Where a robot's cable conduit leaves its turret, a plastic conduit fitting needs a thin wall to clamp on. The cast wall is too thick and has a 55 mm hole. What is wanted is the piece that closes this hole and holds the fitting.

- Datum: centre of the hole, on the casting's machined face.
- M4 threads in the casting at (-54, -21), (40, -21), (40, 11) and (-54, 11) mm.
- Fitting: M40 x 1.5 thread, 14 mm long, with a 53 mm flange outside. Its cap nut is 46 mm across flats and sits inside the hole.
- The conduit swings with the shoulder and tugs at the fitting.
- Dust and spatter outside; the joint gets sealant.
- Yearly need: 300.

The fitting clamps between its flange and its nut, so a thin, stiff sheet is what it needs. I choose 2 mm DC01 steel, laser-cut, deburred and powder coated; it leaves 12 mm of the fitting's thread for the nut.

A 40.4 mm hole at the datum takes the M40 thread. The nut measures 53.1 mm over its corners and passes into the 55 mm opening, so fitting and plate can be put together on the bench and screwed on as one.

The sheet is 108 x 62 mm. Across its narrow side it overlaps the opening by 3.5 mm at each edge, enough for a bead of sealant. It is set 7 mm off the hole's centre, to follow the four screws, which pass 4.5 mm holes.

The part in FreeCAD (millimetres):

```python
"""Conduit plate."""

import FreeCAD as App
import Part
from FreeCAD import Vector

UP = Vector(0, 0, 1)
M4_CLEARANCE = 4.5
GLAND = 40
CONDUIT_PLATE = (108, 62)
CONDUIT_PLATE_AT = -7
SHEET = 2


def corners(long, wide, x=0, y=0):
    return [(x + i * long / 2, y + j * wide / 2) for i, j in ((-1, -1), (1, -1), (1, 1), (-1, 1))]


def oblong(long, wide, thick, radius, x=0, y=0):
    box = Part.makeBox(long, wide, thick, Vector(x - long / 2, y - wide / 2, 0))
    upright = [e for e in box.Edges if e.BoundBox.ZLength > thick / 2]
    return box.makeFillet(radius, upright)


def discs(d, thick, spots=((0, 0),)):
    return [Part.makeCylinder(d / 2, thick + 2, Vector(x, y, -1), UP) for x, y in spots]


CONDUIT_BOLTS = corners(CONDUIT_PLATE[0] - 14, 32, CONDUIT_PLATE_AT, -5)

plate = oblong(*CONDUIT_PLATE, SHEET, 2, CONDUIT_PLATE_AT)
holes = discs(M4_CLEARANCE, SHEET, CONDUIT_BOLTS) + discs(GLAND + 0.4, SHEET)

result = plate.cut(holes)
Part.show(result)
```
